Cleaned exhaust gas leaves a pump's oil mist filter through this hose connection on top of the filter's head.

- Head: a vertical G1/4 female thread (13.16 mm major diameter). Round it is a flat machined seat 20 mm across, sunk 0.4 mm. The threaded metal ends 14.6 mm below the seat, where the gas chamber opens.
- Seal: an O-ring 13 x 1.5 mm in the head's recess, 16.8 mm across, to be pressed by this part.
- Hose: flexible, 10 mm bore, pushed on by hand; it must not slip off by itself.
- Flow: 6 m³/h, with no bore under 6.5 mm.
- Gas: up to 70 °C, with traces of oil and water, close to room pressure.
- Fitting: it should go in by hand, without a tool.
- Number: 5,000 a year, at a low unit price.

A threaded, barbed piece at 5,000 a year is cheap as one moulding, and PP stands warm, slightly oily gas.

The hose meets a 9.6 mm tip, so it starts easily. It then passes three barbs with 11.8 mm crests, which stretch its 10 mm bore by 18%. A cone on the stem tightens the last stretch.

The G1/4 thread is 15 mm long and uses all the metal in the head. A 19 mm collar fits the 20 mm seat and covers the O-ring's recess. Two wings, 2.5 mm thick, let fingers turn it, and the stem also has flats 10 mm apart.

The mould parts through the wings, so thread, barbs and wings release together without a slide for each. The bore is long, so a core pin comes from each end and they meet 12.5 mm above the seat. Their tapers make that the narrowest place, 6.5 mm.

CAD program (build123d, mm):

```python
"""Nozzle."""

from math import radians, tan
from build123d import *

PIPE_D = 13.16
SIDE_DRAFT = 1
EDGE_R = 1
CORE_DRAFT = 1.5
BARBS, BARB_PITCH, CREST_D, ROOT_D, NOZZLE_BORE = 4, 7.5, 11.8, 9.6, 7.1
RIM_D, RIM_T, LEDGE_D, LEDGE_H, STEM_H, BARB_BACK = 19, 2.5, 14, 3.5, 10, 0.6
WING_T = 2.5
WING_H = 9.5
FLATS_AF = 10
NOZZLE_THREAD_L = 15
NOZZLE_H = STEM_H + BARBS * BARB_PITCH
PINS_MEET = (NOZZLE_H - NOZZLE_THREAD_L) / 2
UP = (Align.CENTER, Align.CENTER, Align.MIN)
DOWN = (Align.CENTER, Align.CENTER, Align.MAX)


def lean(height, angle=CORE_DRAFT):
    return height * tan(radians(angle))


def half_section(points):
    """The face to revolve, from (diameter, height) pairs."""
    with BuildSketch(Plane.XZ) as section:
        with BuildLine():
            Polyline([(d / 2, z) for d, z in points], close=True)
        make_face()
    return section.sketch


def nozzle_bore():
    """Two tapers that meet half way"""
    waist = NOZZLE_BORE - 2 * lean(NOZZLE_H - PINS_MEET, 0.6)
    with BuildPart() as bore:
        revolve(half_section([(0, -NOZZLE_THREAD_L), (NOZZLE_BORE + 1, -NOZZLE_THREAD_L), (waist, PINS_MEET), (NOZZLE_BORE, NOZZLE_H), (0, NOZZLE_H)]), Axis.Z)
    return bore.part


barbs = [point for k in range(1, BARBS) for point in ((ROOT_D, STEM_H + k * BARB_PITCH), (CREST_D, STEM_H + k * BARB_PITCH + BARB_BACK))]
with BuildPart() as nozzle:
    # Stepped collar, its faces sloped for draft, then stem and barbs
    revolve(half_section([(0, 0), (RIM_D, 0), (RIM_D, RIM_T - 0.5), (RIM_D - 0.8, RIM_T - 0.2), (LEDGE_D, RIM_T), (LEDGE_D, LEDGE_H - 0.2),
                          (CREST_D, LEDGE_H), (CREST_D, STEM_H + BARB_BACK), *barbs, (ROOT_D, NOZZLE_H), (0, NOZZLE_H)]), Axis.Z)
    # G1/4 thread
    Cylinder(PIPE_D / 2, NOZZLE_THREAD_L, align=DOWN)
    chamfer(nozzle.edges().sort_by(Axis.Z)[0], 1)
    # Flats on the stem, and wings to turn it by hand
    for side in (1, -1):
        with BuildSketch(Plane((0, side * RIM_D / 2, (LEDGE_H + STEM_H) / 2), x_dir=(1, 0, 0), z_dir=(0, -side, 0))):
            Rectangle(CREST_D, STEM_H - LEDGE_H)
        extrude(amount=(RIM_D - FLATS_AF) / 2, taper=SIDE_DRAFT, mode=Mode.SUBTRACT)
    with BuildPart() as wings:
        Box(RIM_D - 0.4, WING_T, WING_H, align=UP)
        fillet(wings.edges().filter_by(lambda e: e.center().Z > 0), EDGE_R)
    add(nozzle_bore(), mode=Mode.SUBTRACT)

result = nozzle.part
```
